Six dials of a cryptex turn on this part, and a container slides inside it. Heights start at its seat on the fixed cap, which has a central M4 thread and holes of 5.2 and 4.2 mm, 12.5 mm either side of the axis, the larger on the lock side. The dials have 35.3 mm bores and fill the height from 11 to 86 mm. Their flange ends go on first and are hollow to radius 21.4 mm; a first dial put on backward must be turned away. The container is 30.7 mm across, with a 3 mm wide row of lugs reaching in to 13.8 mm. A collar of 35.2 mm bore seats at 95.85 mm, with a key 3 mm wide and 2.5 mm high opposite the lugs. Two M3 screw tips reach in to radius 16 mm at 92.35 mm, square to the lugs, and bring 160 N each. A comb spring, 67 mm long and 0.3 mm thick, sits centred at 54.1 mm opposite the lugs, with 2.1 mm holes 25 mm apart. Yearly need: 50,000.

A zinc die casting, parted lengthwise, gives a true 35 mm cylinder for the dials, 0.15 mm a side inside their bores. The core needs 0.6 degrees of taper, which would leave the container almost 1 mm of slack a side at one end. So the casting is bored parallel to 31 mm, which leaves a 2 mm wall, and 1.1 mm under the spring.

The lugs run in a 3.4 mm slot, open at the free end. The spring's pocket lies opposite, so that each faces its own die half. Three cast studs, 2 mm thick, are staked over the spring, and their heads stay at least 0.1 mm below the tube's surface.

The screw tips enter plain 3.2 mm holes. The 1.9 mm of metal beyond each hole shears at only 160/(2 × 1.9 × 2) ≈ 21 MPa. Two pads near the seat reach radius 19 mm: they fit a dial's hollow end but stop its lip, so a backward first dial stands about 2 mm too far out.

The part in FreeCAD (millimetres):

```python
"""Outer tube."""

import FreeCAD as App
import Part
from FreeCAD import Vector
from math import radians, tan


def lean(depth, angle):
    return depth * tan(radians(angle))


DRAFT_IN = 1.8
DRAFT_CORE = 0.6
DIALS = 6
DIAL_PITCH = 12.5
DIAL_GAP = 0.1
CAP_GAP = 0.15
DIAL_H = DIAL_PITCH - DIAL_GAP
FLANGE_T = 2.8
LAND = 1.2
SPRING_T = 0.3
FINGER_W = 4.5
POCKET_R, POCKET_PLAY, POCKET_SPAN = 16.6, 0.3, 110
STUD_D = 2
STUD_HEAD_D = 3
STUD_HEAD_H = 0.4
SPRING_L = (DIALS - 1) * DIAL_PITCH + FINGER_W
STUDS_Z = [2 * DIAL_PITCH * k for k in (-1, 0, 1)]
BAND_H = 12.4
FLOOR = 1.5
DISC_H = 18.3
LEAN = 8
TUBE_R, BORE_R, BORE_STOCK, BORE_Z, SLOT_W = 17.5, 15.5, 0.25, 4, 3.4
STOP_R, STOP_W, STOP_L = 19, 3, 12  # two pads that turn away a first dial put on backward
PEGS = (5, 4)
PEG_AT = 12.5
PEG_L = 4
CAP_HOLE = 4.5
SLEEVE_L = 7
KEY_W = 3
KEY_H = 2.5
KEY_PLAY = 0.2
TIP_HOLE = 3.2
SCREW_Z = 3.5
COLLAR_Z = DISC_H + BAND_H
STACK_Z = COLLAR_Z + FLANGE_T
DIAL_Z = [STACK_Z + DIAL_GAP + DIAL_PITCH * k for k in reversed(range(DIALS))]
SPRING_Z = (DIAL_Z[0] + DIAL_Z[-1] + LAND) / 2
TOP_CAP_Z = DIAL_Z[0] + DIAL_H + CAP_GAP
TUBE_Z = TOP_CAP_Z + BAND_H - FLOOR
TUBE_L = TUBE_Z - COLLAR_Z + SLEEVE_L
TIP_HOLE_Z = TUBE_Z - COLLAR_Z + SCREW_Z
OUTER_TUBE = TUBE_R, BORE_R - BORE_STOCK, TUBE_L
AXIS = Vector(0, 0, 0), Vector(0, 0, 1)


def profile(*corners):
    """A half section to revolve about z, from corners (r, z)."""
    points = [Vector(r, 0, z) for r, z in corners]
    return Part.Face(Part.makePolygon([*points, points[0]]))


def pegs(z, height):
    """The two tapered pegs of a tube, from the level z up or down."""
    length = abs(height)
    return [
        Part.makeCone(d / 2, d / 2 - lean(length, DRAFT_IN), length, Vector(x, 0, z), Vector(0, 0, height))
        for d, x in zip(PEGS, (PEG_AT, -PEG_AT))
    ]


def screw_hole(z, height):
    """The cored hole for a cap screw, which widens from the level z up or down."""
    length = abs(height)
    return Part.makeCone(
        CAP_HOLE / 2, CAP_HOLE / 2 + lean(length, DRAFT_IN), length, Vector(0, 0, z), Vector(0, 0, height)
    )


def tube(radius, mouth_r, length):
    """A cast tube on a floor at z = 0, with the pegs that key its cap."""
    root_r = mouth_r - lean(length - FLOOR, DRAFT_CORE)
    body = profile(
        (0, 0), (radius, 0),
        (radius, length - 0.4), (radius - 0.4, length),
        (mouth_r + 0.3, length), (mouth_r - lean(0.3, DRAFT_CORE), length - 0.3),
        (root_r + lean(0.8, DRAFT_CORE), FLOOR + 0.8), (root_r - 0.8, FLOOR),
        (0, FLOOR),
    ).revolve(*AXIS, 360)
    return body.multiFuse(pegs(0, -PEG_L)).cut(screw_hole(0, FLOOR))


def side_slot(length, width):
    """A drafted slot through the wall at +x, open at the tube's mouth, with a round end."""
    x1, x2 = BORE_R - 1.5, BORE_R + 2.5
    r1 = width / 2 - lean(1.5, DRAFT_IN)
    r2 = r1 + lean(x2 - x1, DRAFT_IN)
    z = TUBE_L - length + r1
    a, b = Vector(x1, 0, z), Vector(x2, 0, z)
    c, d = Vector(x2, r2, z), Vector(x1, r1, z)
    end = Part.Face(Part.makePolygon([a, b, c, d, a])).revolve(a, Vector(-1, 0, 0), 180)
    e, f = Vector(x1, -r1, z), Vector(x2, -r2, z)
    flanks = Part.Face(Part.makePolygon([e, f, c, d, e])).extrude(Vector(0, 0, length))
    return flanks.fuse(end)


def spring_pocket():
    """The room for the spring, round the outer tube's back."""
    half, depth = SPRING_L / 2 + POCKET_PLAY, TUBE_R + 1 - POCKET_R
    return (
        profile((POCKET_R, -half), (POCKET_R + depth, -half - lean(depth, LEAN)),
                (POCKET_R + depth, half + lean(depth, LEAN)), (POCKET_R, half))
        .revolve(*AXIS, POCKET_SPAN)
        .rotated(*AXIS, 180 - POCKET_SPAN / 2)
    )


def stud(staked):
    """A stud that holds the spring, rooted in the pocket's floor at z = 0; as cast, it carries the metal for its head."""
    pin = Part.makeCylinder(
        STUD_D / 2,
        2 * SPRING_T + (0 if staked else STUD_HEAD_H * (STUD_HEAD_D / STUD_D) ** 2),
        Vector(0, 0, -SPRING_T),
    )
    if staked:
        pin = pin.fuse(Part.makeCylinder(STUD_HEAD_D / 2, STUD_HEAD_H, Vector(0, 0, SPRING_T)))
    return pin


machined = True
staked = True

outer = tube(*OUTER_TUBE).multiFuse([
    Part.makeBox(STOP_W, STOP_R - BORE_R - 1, STOP_L, Vector(-STOP_W / 2, y, 0))
    for y in (BORE_R + 1, -STOP_R)
])

# the slot for the lugs, and opposite it the notch for the collar's key
outer = outer.cut(side_slot(TUBE_L - BAND_H, SLOT_W))
outer = outer.cut(side_slot(KEY_H + KEY_W / 2, KEY_W + KEY_PLAY).rotated(*AXIS, 180))

outer = outer.cut(spring_pocket().translated(Vector(0, 0, TUBE_Z - SPRING_Z)))
for z in STUDS_Z:
    outer = outer.fuse(
        stud(staked)
        .rotated(Vector(0, 0, 0), Vector(0, 1, 0), -90)
        .translated(Vector(-POCKET_R, 0, TUBE_Z - SPRING_Z + z))
    )

if machined:  # bored parallel, so that it guides the storage tube all the way
    bore = Part.makeCylinder(BORE_R, TUBE_L - BORE_Z, Vector(0, 0, BORE_Z))
    bore = bore.makeFillet(0.4, [e for e in bore.Edges if e.BoundBox.ZMax < BORE_Z + 0.1])
    outer = outer.cut(bore)
    outer = outer.cut(Part.makeCone(BORE_R, BORE_R + 0.3, 0.3, Vector(0, 0, TUBE_L - 0.3)))
    outer = outer.cut(
        Part.makeCylinder(TIP_HOLE / 2, 2 * (TUBE_R + 1), Vector(0, -TUBE_R - 1, TIP_HOLE_Z), Vector(0, 1, 0))
    )

result = outer.removeSplitter()
Part.show(result)
```
